The tail of a low battery tug needs a floor and an end wall. They join the two side plates, stand on the rear casters and carry the switchgear.

Datum: floor level, the centre line, and the tail's outer face; distances run forward from that face.
- Side plates: inner faces 350 mm apart, lower edges at z = 155.
- The battery tray's rear wall is 133 mm forward, for welding.
- Two casters, centred at x = ±130, 65 mm forward. Their plates seat at z = 155 and take M8 bolts on 60 mm across by 80 mm along. Up to 350 N each.
- A switchgear rail, 65 mm forward, has M4 screws at x = ±60.
- A main switch for a 22.3 mm hole sits in the end wall at x = -140, z = 245.
- The deck cover's underside is at z = 292.
- 50 a year, indoors.

Floor and end wall meet along the tail, so one sheet folded to an L serves for both and saves a weld. It is 4 mm S235, laser-cut with its holes and folded once with an inner radius of 4 mm.

The floor's underside lies at z = 155, level with the side plates' edges, so the casters seat directly on it. Each caster stands 45 mm from a side plate. Taken as a cantilever, the floor sees 350 x 45 / (115 x 4² / 6) = 51 MPa across the bolt holes.

The sheet fills the 350 mm between the side plates, where its edges are welded, and its front edge meets the battery tray. The end wall stops at z = 292, right under the deck cover.

Caster holes are 9 mm for M8. The rail's two M4 holes are tapped in the 4 mm floor, so no loose nuts are needed there.

The model, in FreeCAD:

```python
"""Rear bridge. The origin lies at floor level on the centre line, 1055 forward of the tail's outer face; y runs rearward."""

import math
import FreeCAD as App
import Part
from FreeCAD import Vector

CASTER_H = 155
CASTER_HOLES = [(x, y) for x in (-30, 30) for y in (-40, 40)]
TUG_W = 360
DECK_Z = 295
TAIL_Y = 1055
SIDE_T = 5
FLOOR_T = 4
COVER_T = 3
INNER_X = TUG_W / 2 - SIDE_T
BUTTON_HOLE = 22.3
REAR_CASTER_X = 130
REAR_CASTER_Y = 990
TAIL_HOLE_X = 140
TAIL_HOLE_Z = 245
TRAY = (712, 922)
DIN_SCREW_X = 60
CLEAR = {3: 3.4, 4: 4.5, 5: 5.5, 6: 6.6, 8: 9, 10: 11}  # clearance holes
Y, Z = Vector(0, 1, 0), Vector(0, 0, 1)
SIDES = (-1, 1)


def holes(piece, d, spots, way=Z, length=60):
    """Holes through the piece, each centred on its spot."""
    return piece.cut([Part.makeCylinder(d / 2, length, Vector(*spot) - way * (length / 2), way) for spot in spots])


def folded(start, corner, end, t, r):
    """The section of a sheet folded up from the floor to the tail, whose middle runs through the (y, z) points; r is the inner radius."""
    pivot_y, pivot_z = corner[0] - r - t / 2, corner[1] + r + t / 2

    def flank(radius):
        a = Vector(-INNER_X, start[0], pivot_z - radius)
        b = Vector(-INNER_X, pivot_y, pivot_z - radius)
        c = Vector(-INNER_X, pivot_y + radius * math.sqrt(0.5), pivot_z - radius * math.sqrt(0.5))
        d = Vector(-INNER_X, pivot_y + radius, pivot_z)
        e = Vector(-INNER_X, pivot_y + radius, end[1])
        return a, b, c, d, e

    a, b, c, d, e = flank(r + t)
    f, g, h, i, j = flank(r)
    return Part.Face(Part.Wire([
        Part.LineSegment(a, b).toShape(),
        Part.Arc(b, c, d).toShape(),
        Part.LineSegment(d, e).toShape(),
        Part.LineSegment(e, j).toShape(),
        Part.LineSegment(j, i).toShape(),
        Part.Arc(i, h, g).toShape(),
        Part.LineSegment(g, f).toShape(),
        Part.LineSegment(f, a).toShape(),
    ]))


tail, mid = TAIL_Y - FLOOR_T / 2, CASTER_H + FLOOR_T / 2
bridge = folded((TRAY[1], mid), (tail, mid), (tail, DECK_Z - COVER_T), FLOOR_T, FLOOR_T).extrude(Vector(2 * INNER_X, 0, 0))
bridge = holes(bridge, CLEAR[8], [(side * REAR_CASTER_X + x, REAR_CASTER_Y + y, mid) for side in SIDES for x, y in CASTER_HOLES])
bridge = holes(bridge, 4, [(side * DIN_SCREW_X, REAR_CASTER_Y, mid) for side in SIDES])
bridge = holes(bridge, BUTTON_HOLE, [(-TAIL_HOLE_X, tail, TAIL_HOLE_Z)], Y)

result = bridge
Part.show(result)
```
